Inside a viewport's frame, a brittle glass pane and a plastic filter sheet lie one behind the other, and a pad is needed between them that keeps them apart and presses the pane toward the chamber wall and the filter toward the frame. The gap is nominally 1.6 and changes with the pane's thickness; around it the frame's pocket measures 112.8 x 52.8 with corners of radius 23.4, and the view to be kept free, on the same centre, is 90 x 30 with corners of radius 12. The pad sits in room air, on the dry side of the vacuum seal, beside a wall that may reach 80 °C. Thirty are needed a year.

Glass and filter both vary in thickness, so a hard spacer would either rattle or load the glass at a few points. Silicone sheet gives way instead, and 80 °C does not trouble it.

The sheet is 2 thick in a gap of 1.6, a squeeze of 0.4 or 20%. The pane may therefore come out almost 0.4 thin before the stack goes loose.

The outline, 112 x 52 with corners of radius 23, drops into the pocket with 0.4 to spare on each side. The window in it is 96 x 36 with corners of radius 15, which is 3 beyond the view on every side. That leaves a band 8 wide all the way round, so the pane is pressed evenly. Silicone keeps its volume, so at 1.6 thick the band covers a quarter more area. The 0.4 around it takes up little of that, and the band bulges about 1.8 inward all round, which the 3 takes up, so the view stays free. With a window of just 90 x 30 the band would be 11 wide, bulge some 2.8 into the view and leave only about 84 x 24 of it.

It is a flat shape with no features in its thickness, so a laser cuts it straight from the sheet and no cutting die is needed for 30 a year.

The model, in OpenSCAD:

```openscad
// Viewport gasket. Pads the pane and takes up its scatter in thickness

$fn = 96;

VIEW_OPENING = [90, 30, 12];  // length, width, corner radius
VIEW_PANE = [112, 52, 23];
VIEW_GASKET_T = 2;
BULGE_ROOM = 3;  // the squeezed band bulges about 1.8 toward the view

eps = 0.01;

module rounded_rectangle(length, width, r) {
    offset(r = r)
        square([length - 2 * r, width - 2 * r], center = true);
}

module slab(length, width, z0, z1, r) {
    translate([0, 0, z0])
        linear_extrude(height = z1 - z0)
            rounded_rectangle(length, width, r);
}

module gasket() {
    difference() {
        slab(VIEW_PANE[0], VIEW_PANE[1], 0, VIEW_GASKET_T, VIEW_PANE[2]);
        slab(VIEW_OPENING[0] + 2 * BULGE_ROOM, VIEW_OPENING[1] + 2 * BULGE_ROOM, -eps, VIEW_GASKET_T + eps, VIEW_OPENING[2] + BULGE_ROOM);
    }
}

gasket();
```
